A 10 kg camera drone needs the left half of its body skin, from x = −664 to 380 mm (x forward, y left, z up from the ground), 60 times a year. It meets the right half at y = 0 and lies on frames whose half-widths are 68.5, 66.4, 49.3 and 24.5 mm at x = 200, 27, −153 and −348; above it are the wing's flat face at z = 172, back from x = 88, a hatch falling from there to z = 160 at x = 342, and aerials on flats at x = −324, z = 162 and x = −431, z = 158. It leaves free a camera notch with side-view corners (205, 10), (236, 66), (277, 66) and (345, 10), a 5.7 mm screw head at x = −643, z = 143, and a 4 mm drain tube at x = 58, y = 36, and it shares a 780 N landing load from a foam pad under x = 20 to 196, in sun, grit and showers.

The skin must be light and tough, and follow a double curve over a metre long. I vacuum-form it from polycarbonate, 1.5 mm thick, and paint it: one simple mould suits 60 a year, and the sheet takes stones and landings without shattering.

Splitting the body at y = 0 keeps the draw to about 70 mm. At x = 90 the sheet still stretches from 162 mm to about 263, 1.6 times, so I start from 2.5 mm sheet to end near 1.5 on average; 1.5 mm sheet would thin to about 0.9. Belly and back slope about 1.7 degrees toward the seam at the deepest section, so the half leaves its mould. The edge stops 0.08 mm short of the centre plane, which leaves 0.16 for glue between the halves. The inner face stands the same 0.16 off the frames.

All openings are trimmed after forming. The inner corners of notch, wing seat and hatch have 8.5 mm radii, because polycarbonate cracks from sharp ones. The boom screw gets a 6.5 mm hole and the drain tube 4.2 mm.

CAD program (CadQuery, mm):

```python
"""Pod shell left."""

import math
import cadquery as cq

SIDES = (1, -1)  # left, right
BOND = 0.1  # glue line
POD = [(-700, 127.1, 162.9, 17.9, 145, 0, 0), (-600, 124.1, 159.9, 17.9, 142, 0, 0), (-500, 121, 158, 18, 139, 0, 0),
       (-420, 117, 161, 21, 137, 0.2, 0), (-350, 111, 165, 26, 134, 0.5, 0.05), (-275, 99, 170, 34, 130, 0.7, 0.2),
       (-210, 85, 176, 43, 126, 0.8, 0.3), (-80, 52, 187, 60, 114, 0.9, 0.35), (25, 30, 189, 68, 106, 0.9, 0.3),
       (90, 23, 185, 70, 104, 0.9, 0.3), (210, 16, 180, 70, 102, 0.9, 0.25), (300, 25, 172, 66, 100, 0.9, 0.2),
       (380, 43, 155, 55, 101, 0.85, 0.1), (412, 57, 144, 43, 102, 0.6, 0.05), (444, 80, 128, 24, 104, 0, 0)]
POD_WALL, POD_SEAM = 1.5, 0.16  # the halves are bonded along the centre line
DRAFT = 0.025
POD_FRONT, POD_REAR = 380, -664
THRUST_Z = 104
TRIM_R = 8.5
NOTCH = [(205, 10), (236, 66), (277, 66), (345, 10)]  # camera notch, seen from the side
VENT, VENT_D = (120, 55), 6.5
SIDE_SEAM_X, SIDE_SEAM = 25, (1, 0.3)  # fine seam along the side, from here to the front edge: wide, deep
PUCK_X = -431
PUCK_Z = 158
PUCK_D = 50
PLINTH_X = -324
PLINTH_Z = 162
PLINTH_L = 16
DRAIN = (58, 36)
DRAIN_D = 4
BATTERY_TRAY_Z = 35
HATCH_X, HATCH_L, HATCH_TILT = 88, 246, 2.6
WING_Z = 172
BREAK_Y = 526
CENTRE = ((0, 85, -264), (BREAK_Y, 78, -189))  # span, leading edge, trailing edge
BOOM_TILT = 1.7
BAND_X = -165
BOOM_SCREW = 22
TAIL = cq.Location((-500, 0, 139), (0, 1, 0), BOOM_TILT)
HATCH = cq.Location((HATCH_X, 0, WING_Z), (0, 1, 0), HATCH_TILT)


def station(rows, x, inset=0):
    """A row of a body at any x, on fair curves through the given rows, inset square to the skin."""
    k = min(max(sum(row[0] <= x for row in rows) - 1, 0), len(rows) - 2)
    step = rows[k + 1][0] - rows[k][0]
    t = (x - rows[k][0]) / step

    def slope(j, i):
        spans = [(b[0] - a[0], b[i] - a[i]) for a, b in zip(rows[max(j - 1, 0):j + 1], rows[max(j, 1):j + 2])]
        return sum(rise / run ** 2 for run, rise in spans) / sum(1 / run for run, _ in spans)

    row = []
    for i, inward in enumerate((1, -1, -1, 0, 0, 0), 1):
        a, rise, p, q = rows[k][i], rows[k + 1][i] - rows[k][i], step * slope(k, i), step * slope(k + 1, i)
        square, cube = 3 * rise - 2 * p - q, p + q - 2 * rise
        lean = (p + 2 * square * t + 3 * cube * t * t) / step
        row.append(a + p * t + square * t * t + cube * t ** 3 + inward * inset * math.hypot(1, lean))
    return row[:4] + [full * (1 + inset / row[2]) for full in row[4:]]


def quarters(rows, x, inset):
    """Bezier points (y, z) of a section's lower and upper quarter, from the centre line outward."""
    bottom, top, half, mid, *fullness = station(rows, x, inset)
    curves = []
    for z, full in zip((bottom, top), fullness):
        a, b, c = 0.33 + 0.5 * full, 0.63 + 0.37 * full, 0.145 * (1 - full)
        shares = (0, 0), (a, DRAFT * a), (b, c + DRAFT * full), (1 - c, 1 - b + DRAFT * full), (1, 1 - a), (1, 1)
        curves.append([(half * u, z + (mid - z) * v) for u, v in shares])
    return curves


def former(rows, x, inset=0, sides=SIDES):
    """A section as a flat face at its station."""
    lower, upper = quarters(rows, x, inset)
    edges = [cq.Edge.makeBezier([cq.Vector(x, side * y, z) for y, z in points])
             for side in sides for points in (lower, upper)]
    if len(sides) == 1:
        edges.append(cq.Edge.makeLine(cq.Vector(x, *upper[0]), cq.Vector(x, *lower[0])))
    return cq.Face.makeFromWires(cq.Wire.assembleEdges(edges))


def hull(start, end, inset=0, sides=SIDES, wall=0):
    """The pod between two stations: solid, or a shell of that wall."""
    count = max(round((end - start) / 20), 4)
    sections = []
    for x in (start + (end - start) * k / count for k in range(count + 1)):
        face = former(POD, x, inset, sides)
        if wall:
            face = face.cut(former(POD, x, inset + wall, sides))
        sections.append(face.clean().Faces()[0].outerWire())
    return cq.Workplane(obj=cq.Solid.makeLoft(sections).clean())


def flat_cut(x, z, length):
    """A flat trimmed into the pod's back."""
    return (
        cq.Workplane("XY")
        .box(length + 2 * TRIM_R, 200, 30)
        .edges("|Y").fillet(TRIM_R)
        .translate((x, 0, z + 15))
    )


def pod_openings():
    """What is trimmed from the shells, right across the pod."""
    hatch_x, _, hatch_z = (HATCH * cq.Location((HATCH_L + TRIM_R, 0, -0.3))).toTuple()[0]
    notch = (
        cq.Workplane("XZ")
        .polyline(NOTCH).close()
        .extrude(100, both=True)
        .edges("|Y and >Z").fillet(TRIM_R)
    )
    top = (  # wing seat and hatch
        cq.Workplane("XZ")
        .polyline([(CENTRE[0][2] - 16, WING_Z - 0.3), (HATCH_X, WING_Z - 0.3), (hatch_x, hatch_z),
                   (hatch_x, 205), (CENTRE[0][2] - 16, 205)])
        .close()
        .extrude(100, both=True)
        .edges("|Y").filter(lambda e: abs(e.Center().x - HATCH_X) > 1).fillet(TRIM_R)
    )
    return [notch, top, flat_cut(PUCK_X, PUCK_Z - BOND, PUCK_D - 4), flat_cut(PLINTH_X, PLINTH_Z - BOND, PLINTH_L)]


def pod_shell():
    seam = (
        cq.Workplane("XZ", origin=(POD_FRONT, 0, THRUST_Z))
        .slot2D(2 * (POD_FRONT - SIDE_SEAM_X) + SIDE_SEAM[0], SIDE_SEAM[0])
        .extrude(-80)
        .cut(hull(0, 400, SIDE_SEAM[1]))
    )
    extent = (
        cq.Workplane("XY")
        .box(POD_FRONT - POD_REAR, 100, 300, centered=False)
        .translate((POD_REAR, POD_SEAM / 2, 0))
    )
    shell = hull(POD[0][0], 400, 0, (1,), POD_WALL).intersect(extent)
    for opening in pod_openings():
        shell = shell.cut(opening)
    shell = shell.cut(seam)

    screw_x, _, screw_z = (TAIL * cq.Location((BAND_X + BOOM_SCREW, 0, 0))).toTuple()[0]
    holes = (
        cq.Workplane("XZ")
        .pushPoints([VENT, (screw_x, screw_z)])  # the second is round the head of the boom's screw
        .circle(VENT_D / 2)
        .extrude(100, both=True)
    )
    return shell.cut(holes)


drain = cq.Workplane("XY").center(*DRAIN).circle(DRAIN_D / 2 + BOND).extrude(BATTERY_TRAY_Z)

result = pod_shell().cut(drain)
```
